- Carries the pull of one rope into the central frame of a flying camera. It must come off for transport.
- Datum: the frame's centre, measured outward along the arm.
- Frame: a channel 22.2 mm wide, open below, with full width from 118 mm and its mouth at 250 mm. Two level 6 mm cross pins at 130 and 195 mm; the channel's roof is 6 mm above their centres.
- Outer end: an upright pivot at 475 mm. Two flanged bushes, 10 mm outside with 1 mm flanges, are pressed in from above and below. A fork with a 14.3 mm gap swings round them, 60° each way.
- Load: 600 N, up to 25° upward and 50° sideways. Its upward part acts 32 mm beyond the pivot.
- Outdoors, in all seasons. 40 a year.

The fork's gap, less two flanges and a little play, leaves 12 mm of thickness, and the channel leaves 22 mm of width. What remains is to find a material that is strong enough at that section.

The arm bends most at the channel's mouth. A rope 25° up and 50° sideways gives about 62 N m upward on 528 mm³ and 94 N m sideways on 968 mm³: 118 + 97 = 215 MPa at the corner. Ordinary 6061 yields near 275, which is too close. 7075-T6 yields near 500 and gives a factor of 2.3 on a single pull. Its fatigue limit is near 160, so repeated pulls at that extreme are to be tested.

So the arm is a solid bar, milled from 7075 flat bar, with its top against the channel's roof. Its tip is rounded to 11 mm about the pivot, so the fork can swing round it. The pin holes are 6.1 mm, for a slide fit by hand, and lie inboard of the mouth, where the bending falls off.

The part in CadQuery (millimetres):

```python
"""Rope arm."""

import cadquery as cq

ARM_PINS = (130, 195)
ARM_W, ARM_T, ARM_ROOT, ARM_TIP, ARM_PIN_D = 22, 12, 118, 475, 6
BUSH_D = 10

tip = cq.Workplane("XY", origin=(ARM_TIP, 0, 0))
boss = tip.circle(ARM_W / 2).extrude(ARM_T / 2, both=True)
bush_hole = tip.circle(BUSH_D / 2).extrude(ARM_T, both=True)
pin_holes = (
    cq.Workplane("XZ")
    .pushPoints([(r, 0) for r in ARM_PINS])
    .circle((ARM_PIN_D + 0.1) / 2)
    .extrude(ARM_W, both=True)
)

arm = (
    cq.Workplane("XY", origin=(ARM_ROOT, 0, 0))
    .box(ARM_TIP - ARM_ROOT, ARM_W, ARM_T, centered=(False, True, True))
    .union(boss)
    .cut(bush_hole)
    .cut(pin_holes)
)

result = arm
```
